The swivel of a small robot's caster needs a bearing in the ABS roof of a notch, 50,000 a year, where dust and hair come in from the floor. The roof is 2.4 mm thick, with its underside 33 mm above the floor and a 10 mm square hole through it. A 4 mm steel stem turns upright in the middle of that hole; below, the fork's round top, 8.6 mm across, bears upward at 26.5 mm, and above, a 16 mm washer on the stem lies over the roof at 35.4 mm. The caster carries 2.1 N at rest, and about 2.6 N upward and 2.6 N sideways when its roller meets a rug edge.

Steel turning in ABS would wear the shell, so the stem gets a bearing of its own in acetal, which needs no oil that would gather hair.

A 9.8 mm square neck fills the roof's hole and keeps the socket from turning with the stem. It ends level with the roof, under the washer. A 14 mm square flange, 1.8 mm thick, spreads the upward load over the roof's underside. Below it, a round boss of 8.6 mm comes down to meet the fork's top face to face.

The bore is 8.9 mm long. It is narrowest, 4.2 mm, level with the roof's underside and widens toward both ends, so two core pins can meet there and draw out either way. That leaves the stem some wobble, which I accept at loads of about 3 N.

The model, in CadQuery:

```python
"""Caster socket."""

from math import radians, tan
import cadquery as cq

DRAFT, LEAD_IN = 0.6, 0.3  # of bosses, ribs and inner walls; chamfer of seats
WALL = 2.4
NOTCH_TOP = 33
FORK_TOP = 26.5
STEM_D = 4
SWIVEL_BOSS = 8.6
SOCKET_NECK, SOCKET_FLANGE, SOCKET_FLANGE_T = 10, 14, 1.8


def taper(at, d, tip, root):
    """A drafted boss or core pin along Z: d across at its tip, and wider toward its root."""
    length = abs(root - tip)
    return cq.Solid.makeCone(
        d / 2,
        d / 2 + length * tan(radians(DRAFT)),
        length,
        cq.Vector(at[0], at[1], tip),
        cq.Vector(0, 0, root - tip),
    )


def lead_in(at, d, mouth, end):
    """The chamfer at the mouth of a bore along Z."""
    return cq.Solid.makeCone(
        d / 2 + LEAD_IN,
        d / 2 - LEAD_IN,
        2 * LEAD_IN,
        cq.Vector(at[0], at[1], mouth),
        cq.Vector(0, 0, end - mouth),
    )


def block(at, w, h, r, tip, root, draft=DRAFT):
    """A drafted block along Z with round corners: w by h at its tip, and wider toward its root."""
    grow = abs(root - tip) * tan(radians(draft))
    small = cq.Sketch().rect(w, h).vertices().fillet(r)
    large = cq.Sketch().rect(w + 2 * grow, h + 2 * grow).vertices().fillet(r + grow)
    return (
        cq.Workplane("XY", origin=(at[0], at[1], tip))
        .placeSketch(small, large.moved(cq.Location(cq.Vector(0, 0, root - tip))))
        .loft(ruled=True)
    )


top, waist = NOTCH_TOP + WALL, NOTCH_TOP
socket = (
    cq.Workplane("XY", origin=(0, 0, NOTCH_TOP))
    .box(SOCKET_NECK - 0.2, SOCKET_NECK - 0.2, WALL, centered=(True, True, False))
    .edges(">Z")
    .chamfer(0.4)
    .union(block((0, 0), SOCKET_FLANGE, SOCKET_FLANGE, 2, NOTCH_TOP, NOTCH_TOP - SOCKET_FLANGE_T))
    .union(cq.Workplane(obj=taper((0, 0), SWIVEL_BOSS, FORK_TOP, NOTCH_TOP)))
)
for end in (FORK_TOP, top):
    socket = socket.cut(cq.Workplane(obj=taper((0, 0), STEM_D + 0.2, waist, end)))
socket = socket.cut(cq.Workplane(obj=lead_in((0, 0), STEM_D + 0.3, FORK_TOP, top)))

result = socket
```
